Wanted: two feelers for a small solar insect, 3,000 sets a year. They should be seen from across a classroom and quiver as the body shakes at about 95 Hz.

Measure from the middle of the body's underside, with x forward and z up. The feelers are held by a bead of hot glue on the front margin, about 5 mm across, where the surface is at z = 2.4 for x = 27.5. The front edge is at x = 30.

Behind the margin lie four solar cells in series, each 39 x 5 mm, from x = -18 to 21. The most shaded cell limits the current, and a feeler's shadow may take at most a tenth of it.

The storage compartment leaves room up to z = 79 and y = ±30. No cut end may point upward. Pupils must be able to straighten the feelers by hand.

Shade sets the thickness. A shadow that lies along a whole cell covers 39 mm times the wire's diameter. At 0.35 mm that is 13.7 of 195 mm2, or 7%. Copper wire this thin is easily straightened. It is enamelled red to be seen; that and the quiver are to be tested.

A single wire, folded in the middle, gives both feelers and needs one bead of glue. The fold lies across the margin at x = 27.5, just above the surface, with bends of 3 mm radius. From there the feelers rise and lean back, and open in wide curves of 15 mm radius. They reach z = 65.5 and are 51.5 mm across, within the compartment.

Each tip is curled inward to an eye of 1 mm radius. The cut end finishes 0.1 mm from the stem, so only a round loop faces up. All this is done on a wire bender.

The model, in CadQuery:

```python
"""Antenna."""

import math
import cadquery as cq

ANTENNA_D = 0.35
FOLD_X, FOLD_Z, FOLD_R = 27.5, 2.6, 3  # heights from the underside of the body
FEELER_R = 15
FEELER = [(FOLD_X, 3, FOLD_Z), (25, 6, 7.5), (19.5, 8, 33), (18, 18.5, 52.5), (17.5, 24, 59.5)]  # corners of the far feeler
FEELER_TIP = (17.5, 25.5, 64)  # where the curl begins
CURL_R, CURL_BACK, CURL_GAP = 1, 0.8, 0.1  # each tip is curled shut, with its cut end against the stem


def antenna_line():
    """The fold and both feelers, each of which ends in an eye: half a turn inward, a short way back, and a quarter turn to the stem."""
    tip = cq.Vector(FEELER_TIP)
    on = (tip - cq.Vector(FEELER[-1])).normalized()
    inward = cq.Vector(1, 0, 0).cross(on).normalized()
    back = -CURL_BACK - CURL_R
    curl = [tip + on * u + inward * v for u, v in ((CURL_R, 0), (CURL_R, 2 * CURL_R), (back, 2 * CURL_R), (back, ANTENNA_D / 2 + CURL_GAP))]
    far, radii = [*FEELER, *(c.toTuple() for c in curl)], [FOLD_R] + [FEELER_R] * (len(FEELER) - 1) + [CURL_R] * 3
    return [(x, -y, z) for x, y, z in reversed(far)] + far, radii[::-1] + radii


def centre_line(corners, radii):
    corners = [cq.Vector(c) for c in corners]
    edges = []
    last = corners[0]
    for before, corner, after, radius in zip(corners, corners[1:], corners[2:], radii):
        come, go = (corner - before).normalized(), (after - corner).normalized()
        setback = radius * math.tan(come.getAngle(go) / 2)
        start = corner - come * setback
        if last != start:
            edges.append(cq.Edge.makeLine(last, start))
        last = corner + go * setback
        edges.append(cq.Edge.makeTangentArc(start, come, last))
    edges.append(cq.Edge.makeLine(last, corners[-1]))
    return cq.Wire.assembleEdges(edges)


def bent_wire(corners, radii, d):
    path = centre_line(corners, radii)
    start = cq.Plane(origin=corners[0], normal=cq.Vector(corners[1]) - cq.Vector(corners[0]))
    return cq.Workplane(start).circle(d / 2).sweep(path)


result = bent_wire(*antenna_line(), ANTENNA_D)
```
